- One of two flat side plates, 26 mm apart, that carry a drone's leg strut from the hub. Coordinates are x out from the hub's axis and z from the middle of the hub.
- The inner end lies between the hub's plates, with faces at z = ±13 mm, which reach out to x = 87. Arm clamps bar the way inside x = 51.
- M3 bolts through a block between the cheeks: (65, 0), (80, 7.5), (80, -7.5).
- The strut is a 20 mm tube, splayed 21° from upright. Its two clamps, 34 mm wide, have M3 bolts at (108.7, -36.1), (133.9, -26.4), (124.9, -78.1) and (150.1, -68.4).
- Hard landing: 35 N m at the hub, shared by the pair.
- Outdoors, dry.
- 1,200 a year.

The hub's plates cap the height of the inner end at 26 mm, so thickness must supply the strength. The tongue is 25.8 mm high, which leaves 0.1 mm above and below. Where it is weakest, at the two bolts at x = 80, a pair of 3 mm cheeks has a section modulus of 496 mm³. The landing gives 35,000/496 = 71 MPa, and phenolic laminate breaks above 100. A 2 mm sheet would reach 106 MPa and fail.

Outside the hub the plate turns down along the strut as a shank 35 mm wide, just over the clamps' 34. The inside of that bend opens under load, so it has a 12 mm radius that begins right at the hub's edge. The outer knee has 22 mm and the free corners 2 mm.

The cheek is flat and the same for both sides of the leg, so one routing program with seven 3.2 mm holes serves all four.

CAD program (CadQuery, mm):

```python
"""Leg cheek. Its tongue lies between the centre plates; its shank carries two strut clamps.

It is drawn flat: the brief's z runs along Y here, and the thickness along Z.
"""

import math
import cadquery as cq

ARM_Z = 337
GAP = 26  # between every pair of plates or cheeks
INNER = GAP / 2
M3_CLOSE = 3.2
CLAMP_PITCH = 27
SPLAY = 21
SKID_X, SKID_Z = 236, 7
LEG_CLAMPS = (19, 275, 320)
CHEEK_T, CHEEK_W, CHEEK_START = 3, 35, 270
CHEEK_KNEE, CHEEK_THROAT, CHEEK_CORNER, CHEEK_PLAY = 22, 12, 2, 0.1
BLOCK_START = 52
BLOCK_CROSS = ((65, 0), (80, 7.5), (80, -7.5))  # x, height over the arms' plane


def polar(radius, angle, across=0):
    """The plan point at a radius along a bearing, and so far to the left of it."""
    c, s = math.cos(math.radians(angle)), math.sin(math.radians(angle))
    return radius * c - across * s, radius * s + across * c


def on_strut(along, across=0):
    """x and height over the arms' plane of a point on the right leg; across is outward."""
    x, z = polar(along, 90 + SPLAY, -across)
    return SKID_X + x, SKID_Z - ARM_Z + z


def strut_edge_x(height, across):
    x, z = on_strut(0, across)
    return x - (height - z) * math.tan(math.radians(SPLAY))


BOLT_SIDES = (-CLAMP_PITCH / 2, CLAMP_PITCH / 2)
LEG_BOLTS = [on_strut(s, t) for s in LEG_CLAMPS for t in BOLT_SIDES] + list(BLOCK_CROSS)

top, half = INNER - CHEEK_PLAY, CHEEK_W / 2
knee, throat = (strut_edge_x(top, half), top), (strut_edge_x(-top, -half), -top)
ends = [(BLOCK_START, top), (BLOCK_START, -top), on_strut(CHEEK_START, -half), on_strut(CHEEK_START, half)]

part = cq.Workplane("XY").polyline([*ends[:2], throat, *ends[2:], knee]).close().extrude(CHEEK_T)
for corner, radius in ((knee, CHEEK_KNEE), (throat, CHEEK_THROAT), *((end, CHEEK_CORNER) for end in ends)):
    nearest = cq.selectors.NearestToPointSelector((*corner, CHEEK_T / 2))
    part = part.edges("|Z").edges(nearest).fillet(radius)

result = (
    part.faces(">Z")
    .workplane(origin=(0, 0, CHEEK_T))
    .pushPoints(LEG_BOLTS[2:])
    .hole(M3_CLOSE)
)
```
